- Top of a worn electronics backpack, under a separate rain-hood-shaped roof; carries the cooling fan.
- Datum: x from the middle (left positive), y rearward from the pack's front face, z up from the deck's top.
- Side walls: inner faces at x ±168.5, M3 clearance holes at y 46 and 118, z −15.
- Front wall: inner face y 1.5, M3 clearance holes at x 35 and 53, z −21. Its ends are bent back inside the side walls as far as y 29, with inner faces at x ±167.
- Roof on four M3 standoffs, 30 mm high, at x ±135, y 30 and 124.
- Fan 80 × 80 × 25 below, centre x −60, y 83, holes 71.5 mm apart.
- Lid's strap ends at x −143, y 90, on one M3 screw from below.
- The lid crosses this level at about y 160 and must swing clear.
- Walls are screwed on from outside. Ten a year.

With walls screwed on from outside, the deck needs threads at its edges. It is laser-cut from 1.5 mm 5052 with three flanges bent down: one 102 mm long on each side and a 36 mm tab at the front. Press nuts in them take the screws, as the sheet is too thin to tap. The side flanges also stiffen the two short edges.

Air passes through ten slots, 4 × 56 mm with 1.5 mm corners, over the fan. They give about 22 cm² of opening, with 3 mm bars between them. Seven slots of 7 mm would give about 27 cm², but wouldn't keep fingers off the blades, which turn only about 9 mm below the deck's top: a slot 7 mm wide needs 20 mm (ISO 13857). A 4 mm slot needs only 2 mm. The roof above keeps things from falling in.

The rear edge ends at y 140, about 20 mm short of the lid. The fan and the standoffs have plain clearance holes, and the strap's screw has another press nut. The rim and slots are broken by 0.3 mm, since hands reach in here during service.

The part in build123d (millimetres):

```python
"""Pack deck. The brief's datum lies at x 0, y 122, z 1425 here; the axes run the same way."""

from build123d import *

CLEAR = {3: 3.4, 4: 4.5, 5: 5.5, 6: 6.6, 8: 9}
CLINCH = {3: (4.2, 6.3, 1.5), 5: (6.4, 8.7, 2)}  # shank, body, height
EDGE_BREAK = 0.3  # cut edges that a hand meets are brushed
BOW_Y = (122, 160)
SHEET, BEND_R, VENT_R = 1.5, 1.5, 1.5
PACK_X = 170
PACK_Y = (BOW_Y[0], 313)
PACK_Z = (1065, 1425)
DECK_SCREWS = [(168, 1410), (240, 1410)]
DECK_TAB_X, DECK_TAB_Z, DECK_TAB_PITCH = 44, 1404, 18
ROOF_POSTS = [(x, y) for x in (-135, 135) for y in (152, 246)]
FAN_AT = (-60, 205)
FAN_HOLES = 71.5
STAY_X = -143
STAY_Y = 212
LOW = (Align.CENTER, Align.CENTER, Align.MIN)
CUT = Mode.SUBTRACT
SIDE = Plane.YZ  # sketch (y, z), along +x
FRONT = Plane.XZ  # sketch (x, z), along -y


def outline(corners):
    """A face through corners (x, y) or (x, y, radius)."""
    with BuildSketch(mode=Mode.PRIVATE) as sketch:
        area = sum(a[0] * b[1] - b[0] * a[1] for a, b in zip(corners, corners[1:] + corners[:1]))
        Polygon(*[c[:2] for c in (corners if area > 0 else corners[::-1])], align=None)
        for c in corners:
            if len(c) > 2 and c[2]:
                fillet(sketch.vertices().sort_by_distance((c[0], c[1], 0))[0], c[2])
    return sketch.sketch


def oblong(x0, y0, x1, y1, r=0):
    return outline([(x0, y0, r), (x1, y0, r), (x1, y1, r), (x0, y1, r)])


def slab(sketch, a, b, plane=Plane.XY, mode=Mode.ADD):
    """Extrudes a sketch from a to b along the plane's normal."""
    extrude([f.moved(plane.offset(a).location) for f in sketch.faces()], amount=b - a, dir=plane.z_dir, mode=mode)


def holes(d, spots, a, b, plane=Plane.XY, mode=CUT):
    """Round holes from a to b along the plane's normal."""
    with Locations(*[plane.location * Pos(x, y, min(a, b)) for x, y in spots]):
        Cylinder(d / 2, abs(b - a), align=LOW, mode=mode)


def panel(sketch, a, b, plane=Plane.XY, edge=0):
    """A flat of sheet from a to b, with its rim broken by edge on both sides."""
    with BuildPart(mode=Mode.PRIVATE) as flat:
        slab(sketch, a, b)
        if edge:
            chamfer(flat.edges().filter_by(Plane.XY), edge)
    add(flat.part.moved(plane.location))


def openings(spots, w, length, r, a, b, plane=Plane.XY, edge=0):
    """Upright slots or windows through the sheet that lies between a and b, with their rims broken by edge."""
    with BuildPart(mode=Mode.PRIVATE) as punch:
        slab(oblong(-w / 2, -length / 2, w / 2, length / 2, r), a, b)
        if edge:
            mouth = oblong(-w / 2 - edge, -length / 2 - edge, w / 2 + edge, length / 2 + edge, r + edge)
            extrude(mouth.moved(Pos(0, 0, a)), amount=edge, dir=(0, 0, 1), taper=45)
            mirror(about=Plane.XY.offset((a + b) / 2))
    add([punch.part.moved(plane.location * Pos(x, y)) for x, y in spots], mode=CUT)


def flange_plane(at, out, up, angle, t=SHEET, r=BEND_R):
    """The outside of a flange whose bend starts at a point on the outside of a sheet: y runs out along it, z into the metal."""
    start = Plane(at, x_dir=Vector(out).cross(Vector(up)), z_dir=up)
    return Plane(start.location * Pos(0, 0, t + r) * Rot(angle, 0, 0) * Pos(0, 0, -t - r))


def flange(at, out, up, angle, width, shape, t=SHEET, r=BEND_R, edge=0):
    """Adds a bend of that width, and the flange beyond it."""
    start = Plane(at, x_dir=Vector(out).cross(Vector(up)), z_dir=up)
    plane, section = flange_plane(at, out, up, angle, t, r), oblong(-width / 2, 0, width / 2, t).face()
    section = section.chamfer_2d(edge, edge, section.vertices()) if edge else section
    revolve(section.moved(start.location * Plane.XZ.location), Axis(start.origin + start.z_dir * (t + r), start.x_dir), angle)
    panel(shape, 0, t, plane, edge)
    if edge:  # the bend runs on through the broken rims of both flats
        slab(section, 0, edge, Plane(start.location * Plane.XZ.location))
        slab(section, -edge, 0, Plane(plane.location * Plane.XZ.location))
    return plane


def tab(width, length, cut=0, r=0):
    """A flange's outline, with its far corners cut back or rounded."""
    return outline([(-width / 2, 0), (width / 2, 0), (width / 2 - cut, length, r), (cut - width / 2, length, r)])


def corners_of(w, h, at=(0, 0)):
    return [(at[0] + x * w / 2, at[1] + y * h / 2) for x in (-1, 1) for y in (-1, 1)]


PACK_IN, BEND = PACK_X - SHEET, SHEET + BEND_R
DECK_TAB_SCREWS = [(DECK_TAB_X + k * DECK_TAB_PITCH / 2, DECK_TAB_Z) for k in (-1, 1)]
edge = EDGE_BREAK

z, front = PACK_Z[1], PACK_Y[0] + SHEET + BEND
with BuildPart() as part:
    panel(oblong(BEND - PACK_IN, front, PACK_IN - BEND, 262), z - SHEET, z, edge=edge)
    flange((DECK_TAB_X, front, z), (0, -1, 0), (0, 0, -1), 90, 2 * DECK_TAB_PITCH, tab(2 * DECK_TAB_PITCH, 26, r=2), edge=edge)
    holes(CLINCH[3][0], DECK_TAB_SCREWS, -front, -PACK_Y[0], FRONT)
    for side in (1, -1):
        flange((side * (PACK_IN - BEND), 206, z), (side, 0, 0), (0, 0, -1), 90, 102, tab(102, 22, r=2), edge=edge)
    holes(CLINCH[3][0], DECK_SCREWS, -PACK_X, PACK_X, SIDE)
    holes(CLEAR[3], ROOF_POSTS, z - SHEET, z)
    holes(CLINCH[3][0], [(STAY_X, STAY_Y)], z - SHEET, z)
    holes(CLEAR[4], corners_of(FAN_HOLES, FAN_HOLES, FAN_AT), z - SHEET, z)
    openings([(FAN_AT[0] + 7 * (k - 4.5), FAN_AT[1]) for k in range(10)], 4, 56, VENT_R, z - SHEET, z, edge=edge)  # narrow enough to keep fingers off the fan's blades

result = part.part
```
